This is the back and head of a toy tarantula, 200,000 a year. Datum: front wheel turret's axis on the floor; y runs rearward, z up.

- Meets a lower shell at z 21, rising at 15° behind y 30. Widths there: 65 mm at y 2, 48 at y 32.5, 77 at y 70.
- Lower shell's 2.2 mm screws enter from below at (±24, 1.7, 31.5), (±19.5, 32.5, 19.5), (±21.5, 87.5, 52.5) and (0, -35.5, 21); it has 1.4 mm locating pins at (±31.2, 51), (±35.7, 75), (±22, 99). Round the first six screws it has 7 mm bosses, whose tops take the ends of this shell's bosses 1.2 mm deep.
- Its fang tips, 11 mm wide, need fangs above them at x ±7.3, y -43.
- Each side, four legs rock on level 2.5 x 7.4 mm pegs at z 21, 28.5 mm radius, 54, 79, 109 and 133° from the front, up to 12°. Palp tabs, 7 x 4 mm, lie at 34° on the same radius and height, each on an upright 2.35 mm pin of the lower shell that runs on up to z 25.
- Two 4.2 mm eyes at (±6, -20), on a clear holder that seats from below at z 47.
- An infrared receiver at y 103.6, z 50 looks rearward, 45° each way.
- Gearbox below reaches z 44.
- Must look hairy.

A large, thin, sculpted cover in these numbers is a moulding, and ABS takes both screws and knocks. The wall is 1.5 mm; at the fangs and the web between them it is 1.3 to 2 mm, and up to 2.5 mm beside their screw. The fangs' core leaves downward through their mouth, so they taper upward from it, from 11.4 mm wide to 11 mm at z 34. If they bulged to 14.2 mm there, their walls would reach 3.3 mm and the web at least 3.5 mm, which would sink and take about five times as long to cool.

The tool parts along the seam. One feature will not leave it upward: the receiver's window, which is 8.5 mm square and widens outward. A slide runs rearward for it. Bulging fangs would need a second one, forward.

The legs' axes lie on the seam, so this shell needs only the upper half of each peg seat. Pairs of 1.2 mm ribs carry the seats, 2.7 mm across for a 2.5 mm peg. The edge of each leg's gap in the rim is its upper stop, at 12°.

Screws go into bosses with 1.7 mm pilots. Those of the six body screws are cored up to the inside of the skin, which avoids thick spots that would sink. The hair is a grain of furrows up to 0.2 mm deep, running down both flanks and fading at the seam.

The model, in CadQuery:

```python
"""Upper shell."""

import math
import cadquery as cq

WALL = 1.5
RIB = 1.2
DRAFT = 0.7
PLAY = 0.2  # of a running fit
PILOT_D = 1.7
BOSS_D = 4.4
TUBE_D = 7
BELLY = 10
SEAM = 21  # where the shells meet: level round the thorax, rising along the abdomen
SEAM_KNEE, SEAM_RISE = 30, 15
SKIRT = 3  # how far each half's form runs past the seam
BODY = [  # y, half width, back, belly, fullness above, fullness below, depth of the dent along the back
    (-32, 4, 20, 22, 2.2, 2.6, 0),
    (-31, 12, 31, 15, 2.2, 2.8, 0),
    (-28.5, 18, 40.5, 11.5, 2.2, 3.2, 0),
    (-25, 22.5, 47.5, 10.2, 2.2, 3.6, 0),
    (-18.5, 27.5, 54, BELLY, 2.2, 4, 0.2),
    (-10, 31, 58.5, BELLY, 2.25, 4.2, 1.2),
    (2, 32.5, 61.5, BELLY, 2.3, 4.2, 2.4),
    (13, 31.5, 61, BELLY, 2.35, 4.2, 2),
    (23, 28, 57.5, BELLY, 2.35, 4.2, 0.6),
    (29, 25, 53.5, BELLY, 2.35, 4.2, 0),
    (32.5, 24, 51, BELLY, 2.35, 4.2, 0),
    (36, 25.5, 53.5, BELLY, 2.35, 3.8, 0),
    (44, 30.5, 62, BELLY, 2.4, 3.1, 0),
    (55, 35.5, 70.5, BELLY, 2.5, 2.4, 0),
    (70, 38.5, 76, BELLY, 2.6, 2.2, 0),
    (83, 37, 75.5, 11, 2.65, 2.5, 0),
    (94, 31, 71, 15, 2.6, 2.7, 0),
    (102, 21.5, 63, 23, 2.5, 2.5, 0),
    (106.5, 12, 53, 32.5, 2.3, 2.3, 0),
    (108, 4, 41, 43, 2.2, 2.2, 0),
]
SHELL_SCREWS = [(side * x, y) for x, y in ((24, 1.7), (19.5, 32.5), (21.5, 87.5)) for side in (1, -1)]
SHELL_JOINTS = [z for z in (31.5, 19.5, 52.5) for side in (1, -1)]  # the bosses meet so high that a pin can core the upper ones to the skin
SPIGOT = 1.2
TUBE_DRAFT = 0.5
SHELL_BOSSES = [(*at, joint) for at, joint in zip(SHELL_SCREWS, SHELL_JOINTS)]
RIM_PINS = [(side * x, y) for x, y in ((31.2, 51), (35.7, 75), (22, 99)) for side in (1, -1)]
RIM_PIN_D, RIM_BOSS_D = 1.4, 3.6  # pins that locate the halves, sizes
FURROWS, FURROW_DEEP = 100, 0.2  # the hair grain of the back
WINDOW, WINDOW_Z = 8.5, 50  # for the infrared receiver, in the tail
SENSOR_RIB = (96.5, 99.5)
FANG_X, FANG_ROOT = 7.3, -15
FANG = [(19, -43.1, 5.8), (21, -43, 5.7), (27, -42.8, 5.6), (34, -42.1, 5.5), (40, -39.6, 5.4), (45, -34.4, 4.6), (47.2, -29.5, 2.9), (48.2, -25.5, 1.2)]  # z, front, half width: no bulge over the mouth, which keeps the walls within 2 mm
FANG_ROOM = [(18, -41.4, 4.3), (30, -40.9, 4.1), (37, -39.3, 3.9), (42, -35.5, 3.6), (45, -30.5, 2.6), (46.3, -25, 1)]
FANG_WEB = [(-20, 19), (-38.9, 19), (-38.6, 36.5), (-37, 38.7), (-20, 39.6)]
FANG_THROAT = [(-18, 17), (-36.9, 17), (-36.6, 36), (-35.6, 37), (-18, 37.6)]  # cores the web to 2 mm
FANG_SCREW_Y, FANG_PILOT_END = -35.5, 37
EYE_X, EYE_Y, EYE_Z, EYE_D = 6, -20, 51.3, 4.2
EYE_SEAT = 47
PIVOT_R, RIB_R = 28.5, 25.6
PEG_D = 2.5
PEG_L = 7.4
NECK_H = 4.4
SLOT_W = 4.8
SWING = 12  # degrees that a leg swings up from level to its stop
LEGS = {"front": 54, "second": 79, "third": 109, "hind": 133}  # bearing from straight ahead
PALP = 34
PALP_TAB_W = 7
PALP_TAB_H = 4
PALP_BOSS_D = 5.2


def group(shapes):
    """Several solids on one workplane, to join or cut together."""
    return cq.Workplane().newObject(list(shapes))


def post(x, y, root, end, d, draft=DRAFT):
    """A round post or cored hole, d across at its end and wider toward its root."""
    high = abs(end - root)
    return cq.Solid.makeCone(d / 2 + high * math.tan(math.radians(draft)), d / 2, high, cq.Vector(x, y, root), cq.Vector(0, 0, end - root))


def bar(x0, x1, y0, y1, root, end, draft=DRAFT):
    """A rib or pocket, of that size at its end and wider toward its root."""
    grow, way = abs(end - root) * math.tan(math.radians(draft)), 1 if end > root else -1
    wide, deep = abs(x1 - x0) + 2 * grow, abs(y1 - y0) + 2 * grow
    wedge = cq.Solid.makeWedge(wide, abs(end - root), deep, grow, grow, wide - grow, deep - grow)
    place = cq.Location(((x0 + x1) / 2, (y0 + y1) / 2, root), (1, 0, 0), 90 * way)
    return wedge.moved(place * cq.Location((-wide / 2, 0, -deep / 2)))


def across(profile, half):
    """A side profile (y, z), drawn out to both sides."""
    return cq.Workplane("YZ", origin=(-half, 0, 0)).polyline(profile).close().extrude(2 * half).val()


def pilot(x, y, mouth, end):
    """A cored hole for a tapping screw, true to size where the thread grips."""
    way = math.copysign(1, end - mouth)
    return post(x, y, mouth - way, end, PILOT_D - 2 * (abs(end - mouth) - 3) * math.tan(math.radians(DRAFT)))


def running(steps):
    """The distance run at the start and after each step."""
    run = [0]
    for step in steps:
        run.append(run[-1] + step)
    return run


def eased(rows, count):
    """Rows at even steps, on curves that pass through the given ones and never overshoot them."""
    steps = [math.hypot(b[0] - a[0], max(abs(v - u) for u, v in zip(a[1:4], b[1:4]))) for a, b in zip(rows, rows[1:])]
    rates = [[(v - u) / h for u, v in zip(a, b)] for a, b, h in zip(rows, rows[1:], steps)]
    slopes = [rates[0], *([2 * p * q / (p + q) if p * q > 0 else 0 for p, q in zip(a, b)] for a, b in zip(rates, rates[1:])), rates[-1]]
    run, out = running(steps), []
    for i in range(count):
        s = run[-1] * i / (count - 1)
        k = min(sum(r <= s for r in run), len(steps)) - 1
        t, h = (s - run[k]) / steps[k], steps[k]
        out.append([(1 + 2 * t) * (1 - t) ** 2 * a + t * (1 - t) ** 2 * h * p + t * t * (3 - 2 * t) * b + t * t * (t - 1) * h * q for a, b, p, q in zip(rows[k], rows[k + 1], slopes[k], slopes[k + 1])])
    return out


def spaced(points, count):
    """So many points at even steps along a polyline."""
    run, out = running(math.dist(a, b) for a, b in zip(points, points[1:])), []
    for i in range(count):
        s = run[-1] * i / (count - 1)
        k = min(sum(r <= s for r in run), len(run) - 1) - 1
        t = (s - run[k]) / (run[k + 1] - run[k])
        out.append(tuple(a + (b - a) * t for a, b in zip(points[k], points[k + 1])))
    return out


def row_at(rows, place):
    k = min(max(sum(r[0] <= place for r in rows), 1), len(rows) - 1)
    t = min(max((place - rows[k - 1][0]) / (rows[k][0] - rows[k - 1][0]), 0), 1)
    return [a + (b - a) * t for a, b in zip(rows[k - 1], rows[k])]


def curve(points):
    return cq.Edge.makeSpline([cq.Vector(p) for p in points], parameters=list(range(len(points))))


def arch(points):
    """A section: a curve through the points, closed by a straight line."""
    return cq.Wire.assembleEdges([curve(points), cq.Edge.makeLine(cq.Vector(points[-1]), cq.Vector(points[0]))])


def vault(sections):
    """A solid under one smooth face through rows of points, closed by a ruled floor and two flat ends."""
    rails = [curve(rail) for rail in zip(*sections)]
    faces = [
        cq.Solid.makeLoft([cq.Wire.assembleEdges([rail]) for rail in rails]).Faces()[0],
        cq.Face.makeRuledSurface(rails[-1], rails[0]),
    ]
    rims = cq.Wire.combine([e for f in faces for e in sorted(f.Edges(), key=lambda e: e.Length())[:2]], 1e-4)
    faces += [cq.Face.makeFromWires(rim) for rim in rims]
    return cq.Solid.makeSolid(cq.Shell.makeShell(faces)).fix()


def oval(turn, power):
    return tuple(math.copysign(abs(v) ** (2 / power), v) for v in (math.cos(turn), math.sin(turn)))


def seam(y):
    return SEAM + max(y - SEAM_KNEE, 0) * math.tan(math.radians(SEAM_RISE))


def under_seam():
    return across([(-150, -60), (200, -60), (200, seam(200)), (SEAM_KNEE, SEAM), (-150, SEAM)], 120)


BODY_LINES = eased(BODY, 600)


def body_section(y, inset=0):
    """The outline of the body above the seam at y, so far inside its skin."""
    row = row_at(BODY_LINES, y)
    near = [(r, math.sqrt(max(inset**2 - (r[0] - y) ** 2, 0))) for r in (row, *BODY_LINES) if abs(r[0] - y) <= inset + 1e-6]
    half, base = min(r[1] - d for r, d in near), seam(y) - SKIRT
    high = min(r[2] - d for r, d in near) - base
    line = [(half * u, high * v) for u, v in (oval(math.pi * k / 200, row[4]) for k in range(201))]
    return [(x, y, base + z - row[6] * math.exp(-((x / 7) ** 2))) for x, z in line]


def ceiling(x, y, d):
    """How high a hole of that diameter can be cored before it meets the inside of the back."""
    heights = [row_at([(u, z) for u, _, z in body_section(y + b, WALL)[::-1]], abs(x) + a)[1] for a, b in ((d / 2, 0), (0, d / 2), (0, -d / 2))]
    return min(heights)


def hull(inset=0):
    nose, tail = BODY[0][0], BODY[-1][0]
    places = [y + inset * (1 - 2 * (y - nose) / (tail - nose)) for y, *_ in eased(BODY, 56)]
    return cq.Solid.makeLoft([arch(spaced(body_section(y, inset), 23)) for y in places])


def dice(seed, count):
    """Up to 312 random numbers from 0 to 1, by the Mersenne Twister."""
    size, mask = 624, 0xFFFFFFFF
    state = [19650218]
    for i in range(1, size):
        state.append((1812433253 * (state[-1] ^ (state[-1] >> 30)) + i) & mask)
    i = 1
    for step in range(2 * size - 1):
        mixed = state[i - 1] ^ (state[i - 1] >> 30)
        if step < size:
            state[i] = ((state[i] ^ (mixed * 1664525)) + seed) & mask
        else:
            state[i] = ((state[i] ^ (mixed * 1566083941)) - i) & mask
        i += 1
        if i == size:
            state[0], i = state[-1], 1
    state[0] = 0x80000000
    for k in range(size):
        y = (state[k] & 0x80000000) | (state[(k + 1) % size] & 0x7FFFFFFF)
        state[k] = state[(k + 397) % size] ^ (y >> 1) ^ (0x9908B0DF if y & 1 else 0)
    words = []
    for y in state[:2 * count]:
        y ^= y >> 11
        y ^= (y << 7) & 0x9D2C5680
        y ^= (y << 15) & 0xEFC60000
        words.append(y ^ (y >> 18))
    return [((a >> 5) * 2**26 + (b >> 6)) / 2**53 for a, b in zip(words[::2], words[1::2])]


def hairy_back():
    """The body's back with its hair grain: fine uneven furrows that run from the spine down both flanks, and fade at the seam."""
    rows, sections = eased(BODY, 2 * FURROWS + 1), []
    for k, ((y, *_), throw) in enumerate(zip(rows, dice(2, len(rows)))):
        line = spaced(body_section(y), 23)
        normals = [cq.Vector(b[2] - a[2], 0, a[0] - b[0]).normalized() for a, b in zip([line[0], *line], [*line[1:], line[-1]])]
        phase = math.tau * throw
        depths = [k % 2 * FURROW_DEEP * (0.75 + 0.25 * math.sin(phase + 6 * t)) * (1 - t**6) for t in (j / 11 for j in range(-11, 12))]
        sections.append([cq.Vector(p) - normal * deep for p, normal, deep in zip(line, normals, depths)])
    return vault(sections)


def tongue(rows, x):
    """A fang, or the room in it, through level sections (z, front, half width) that run back into the head."""
    sections = []
    for z, front, half in eased(rows, 16):
        nose = [(half * math.cos(t), front + 1.15 * half * (1 - math.sin(t))) for t in (math.pi * k / 24 for k in range(25))]
        side = [(half + 0.04 * (FANG_ROOT - nose[0][1]) * f, nose[0][1] + (FANG_ROOT - nose[0][1]) * f) for f in (1, 0.62, 0.32, 0.12)]
        sections.append(arch([(x + u, y, z) for u, y in (*side, *nose[::3], *((-u, y) for u, y in side[::-1]))]))
    return cq.Solid.makeLoft(sections)


def pivot(bearing, side=1):
    """A limb's own frame: on its pivot, x pointing out of the body."""
    return cq.Location((0, 0, 0), (0, 0, 1), side * bearing - 90) * cq.Location((PIVOT_R, 0, SEAM))


PIVOTS = [pivot(bearing, side) for bearing in LEGS.values() for side in (1, -1)]
PALP_PIVOTS = [pivot(PALP, side) for side in (1, -1)]


def leg_ribs(root):
    return [bar(RIB_R - PIVOT_R, 10, way * (SLOT_W / 2 + 0.1), way * (SLOT_W / 2 + 0.1 + RIB), root - SEAM, 0, 0.5).moved(place) for place in PIVOTS for way in (1, -1)]


def peg_seats():
    half = PEG_L / 2 + PLAY
    seat = cq.Solid.makeCylinder((PEG_D + PLAY) / 2, 2 * half, cq.Vector(0, -half, 0), cq.Vector(0, 1, 0))
    return [seat.moved(place) for place in PIVOTS]


def rim_slots(out=14):
    """The gaps in the rim for the legs and palps; the edges of a leg's gap stop its swing."""
    half = SLOT_W / 2
    gap = (
        cq.Workplane("YZ", origin=(1.2, 0, 0))
        .polyline([(-half, -4), (half, -4), (half - 0.1, NECK_H / 2), (0.1 - half, NECK_H / 2)])
        .close()
        .extrude(out)
        .val()
        .moved(cq.Location((0, 0, 0), (0, 1, 0), -SWING))
    )
    tab = bar(PALP_BOSS_D / 2 + PLAY, out, -PALP_TAB_W / 2 - 0.1, PALP_TAB_W / 2 + 0.1, -1, PALP_TAB_H / 2 + 0.05, 2)
    return [*(gap.moved(place) for place in PIVOTS), *(tab.moved(place) for place in PALP_PIVOTS)]


def tail_window(out=112):
    window = bar(-WINDOW / 2, WINDOW / 2, -WINDOW / 2, WINDOW / 2, out, SENSOR_RIB[1] + 2, 2)
    return window.moved(cq.Location((0, 0, WINDOW_Z), (1, 0, 0), -90))


def eye_holes():
    return [post(x, EYE_Y, EYE_Z + 6, EYE_SEAT - 0.5, EYE_D + 0.08) for x in (EYE_X, -EYE_X)]


def fang_rooms():
    return [*(tongue(FANG_ROOM, x) for x in (FANG_X - 0.2, 0.2 - FANG_X)), across(FANG_THROAT, 5.5)]


def eye_rim(x):
    """The ring round an eye, lying on the slope of the head."""
    return cq.Solid.makeTorus(EYE_D / 2 + 0.75, 0.85, cq.Vector(x, EYE_Y, EYE_Z + 0.35), cq.Vector(0.02 * x, -0.62, 0.78))


def upper_room():
    """The hollow of the upper shell, round its bosses and ribs."""
    return (
        cq.Workplane(obj=hull(WALL))
        .union(group(fang_rooms()))
        .cut(group(leg_ribs(56)))
        .union(group(post(x, y, SEAM - 2, joint + SPIGOT + 2 * PLAY, TUBE_D + 3 * PLAY) for x, y, joint in SHELL_BOSSES[:2]))  # room between the ribs for the lower bosses
        .cut(group(post(x, y, 72, joint - 3 * (joint < seam(y)), BOSS_D - 0.1, TUBE_DRAFT) for x, y, joint in SHELL_BOSSES))
        .cut(group(bar(x, x * 1.7, y - 0.5, y + 0.5, 70, max(seam(y), joint) + 1.6, 0.5) for x, y, joint in SHELL_BOSSES[2:]))  # ties to the wall
        .cut(group([post(0, FANG_SCREW_Y, 44, SEAM - 5, BOSS_D)]))
        .cut(group([bar(-0.5, 0.5, *SENSOR_RIB, 72, WINDOW_Z, 0.5)]))
        .cut(group(post(x, y, seam(y) + 25, seam(y) - 6, RIM_BOSS_D) for x, y in RIM_PINS))
        .cut(group(post(0, 0, 30, PALP_TAB_H / 2 + 0.05, PALP_BOSS_D).moved(place) for place in PALP_PIVOTS))
        .cut(group(post(x, EYE_Y, 58, EYE_SEAT, EYE_D + 2.6) for x in (EYE_X, -EYE_X)))
    )


def make_upper_shell():
    palps = [place.toTuple()[0] for place in PALP_PIVOTS]
    return (
        cq.Workplane(obj=hairy_back())
        .union(group(tongue(FANG, x) for x in (FANG_X, -FANG_X)))
        .union(group([across(FANG_WEB, 5)]))
        .union(group(eye_rim(x) for x in (EYE_X, -EYE_X)))
        .cut(group([under_seam()]))
        .cut(upper_room())
        .union(group(post(x, y, seam(y) + 1, joint, BOSS_D - 0.1) for x, y, joint in SHELL_BOSSES if joint < seam(y)))  # spigots under the seam
        .cut(group(pilot(x, y, joint, ceiling(x, y, PILOT_D - 0.3)) for x, y, joint in SHELL_BOSSES))
        .cut(group([pilot(0, FANG_SCREW_Y, SEAM, FANG_PILOT_END)]))
        .cut(group(post(x, y, seam(y) - 1, ceiling(x, y, 0.4), RIM_PIN_D, 0.5) for x, y in RIM_PINS))
        .cut(group(post(x, y, SEAM, ceiling(x, y, PEG_D - 0.3), PEG_D - 0.2) for x, y, _ in palps))
        .cut(group(peg_seats()))
        .cut(group([*rim_slots(), tail_window(), *eye_holes()]))
    )


result = make_upper_shell()
```
